Three of these sit along a helicopter's 30 mm tail boom and hold up its fairing; one also anchors two struts. We need 120 a year.

With the boom's axis as datum:

- The fairing's inner crown is 65 mm up, and an M4 screw comes down through it. Inside, the fairing is 66 mm wide and open below.
- A solid 3 mm steel control rod runs along the boom, 35 mm up. It is 1.07 m long between its end joints, and only these three parts can support it. It slides lengthwise, lifts by up to 1.4 mm and sways by 0.5 mm.
- At two of the three places, two cables, 3 and 4 mm thick, pass 25 mm up and must not chafe.
- The struts' eyes lie against faces 11 mm to either side of the centre, on an M4 bolt 23 mm below the axis. The eyes are printed nylon, 6 mm thick. A hard landing pulls 300 N along each strut, nearly in line with the boom.

The part must go anywhere along the tube without marking it.

A split ring grips the tube anywhere without a hole in it. I mill it from 12 mm 6061 plate, with a 30.1 mm bore and a 3.2 mm slit through a lug below. One M4 screw closes the lug, through a clear hole on one side into a thread on the other. At 2.5 kN of tension and a friction of 0.2 the ring holds about π x 0.2 x 2.5 = 1.6 kN, against 600 N from the struts. But at the struts the screw's head bears on a nylon eye. Its 23 mm² under the head yield at about 45 MPa, or 1.0 kN, so on nylon alone the ring holds only about 0.6 kN there, with nothing to spare, and less as the nylon creeps. I therefore ask the struts' designer to bore that eye out for a steel sleeve, 6 mm outside, 4.3 mm inside and as long as the eye is thick. It takes the 2.5 kN to the lug, and with it the ring holds 1.6 kN there too. The lug is 22 mm wide, so the struts' eyes lie flat on it.

A 14 mm wide post rises to the fairing's crown and has an M4 thread in its top. The cables pass through a 10 mm hole, which takes a rubber grommet. The control rod has an 8 mm hole, centred at 36 mm because the rod's ends lift but never drop. It would clear a straight rod by at least 1.4 mm, but this one, left to itself, sags about 12 mm in the middle. In a bare hole it lies on the edge, 1.5 mm low, and wears both. So each hole takes an acetal bush, 8.1 mm outside, 5.3 mm inside and 12 mm long. It is pressed in, because glue hardly holds on acetal. That closes its bore to about 5.2 mm, which carries the rod at about 35 mm and leaves it room to lift. Between the two holes 2 mm of metal remains.

The model, in build123d, of the milled part without its bush and grommet:

```python
"""Fairing former. The boom's axis is z, and +y is up. BOOM_Z, PUSHROD_Z, LOOM_Z and the heights in FAIRING are measured on the helicopter, where the boom's axis is at 412."""

import functools
import math
from build123d import *

PITCH = {2.5: 0.45, 3: 0.5, 4: 0.7, 5: 0.8, 6: 1.0}
CLEAR = {3: 3.4, 4: 4.5, 5: 5.5}  # ISO 273 medium
CUTTER_R = 3.2  # inside corners left by a 6 mm cutter
BOOM_Z = 412
BOOM_D = 30
CLAMP_T, CLAMP_LUG, CLAMP_BOLT, PUSHROD_Z, LOOM_Z, LOOM_HOLE = 12, 11, 23, 447, 437, 10
FAIRING = [(420, 33, 412, 477), (600, 33, 412, 477), (800, 33, 412, 477), (1015, 33, 412, 477), (1075, 29, 417, 472), (1140, 24, 420, 466), (1200, 23, 424, 462), (1268, 23, 424, 461)]
X, Y, Z = Vector(1, 0, 0), Vector(0, 1, 0), Vector(0, 0, 1)
DOWN = (Align.CENTER, Align.CENTER, Align.MAX)
CUT = Mode.SUBTRACT


def at(x, y, z, up=Z, along=None):
    """The place at x, y, z whose own z points along `up`, and its x `along`."""
    return Plane((x, y, z), x_dir=along, z_dir=up).location


def outline(corners, radius=0):
    """A polygon with rounded corners; a third number is that corner's own radius."""
    with BuildSketch() as shape:
        Polygon(*[c[:2] for c in corners], align=None)
        for corner in corners:
            if r := corner[2] if len(corner) > 2 else radius:
                fillet(shape.vertices().sort_by_distance((*corner[:2], 0))[0], r)
    return shape.sketch


def drilled(places, d, depth):
    with Locations(*places):
        Cylinder(d / 2, depth, align=DOWN, mode=CUT)


def tapped(places, d, depth):
    """Blind threads: the core hole goes three pitches deeper."""
    drilled(places, d, depth)
    drilled(places, round(d - PITCH[d], 1), depth + 3 * PITCH[d])


def slab(x0, x1, y0, y1, z0, z1, mode=Mode.ADD):
    with Locations((x0, y0, z0)):
        Box(x1 - x0, y1 - y0, z1 - z0, align=(Align.MIN,) * 3, mode=mode)


def clamp_lug(half):
    """Slit and bolt hole of the lug under a ring that grips the boom."""
    slab(-1.6, 1.6, -40, 0, -half, half, CUT)
    drilled([at(-CLAMP_LUG, -CLAMP_BOLT, 0, -X)], CLEAR[4], CLAMP_LUG + 4)


BOOM_BORE = BOOM_D + 0.1


def boom_ring(crown):
    """Grips the boom along z; with a crown it also carries the fairing and guides pushrod and looms."""
    r = BOOM_D / 2 + 4
    with BuildPart() as ring:
        with BuildSketch() as shape:
            Circle(r)
            add(outline([(-CLAMP_LUG, 0, 0), (-CLAMP_LUG, -30, 2), (CLAMP_LUG, -30, 2), (CLAMP_LUG, 0, 0)]))
            if crown:
                add(outline([(-7, 0, 0), (7, 0, 0), (7, crown, 3), (-7, crown, 3)]))
            fillet([v for v in shape.vertices() if abs(math.hypot(v.X, v.Y) - r) < 0.01 and v.Y], CUTTER_R)
            Circle(BOOM_BORE / 2, mode=CUT)
        extrude(amount=CLAMP_T / 2, both=True)
        clamp_lug(CLAMP_T)
        drilled([at(0, -CLAMP_BOLT, 0, -X)], 4, CLAMP_LUG)  # M4
        if crown:
            drilled([at(0, PUSHROD_Z + 1 - BOOM_Z, CLAMP_T)], 8, 2 * CLAMP_T)  # for an acetal bush 8.1 x 5.3 x 12, pressed in
            drilled([at(0, LOOM_Z - BOOM_Z, CLAMP_T)], LOOM_HOLE, 2 * CLAMP_T)
            tapped([at(0, crown, 0, Y)], 4, 9)
    return ring.part


@functools.cache
def make_fairing_former():
    return boom_ring(FAIRING[1][3] - BOOM_Z)


result = make_fairing_former()
```
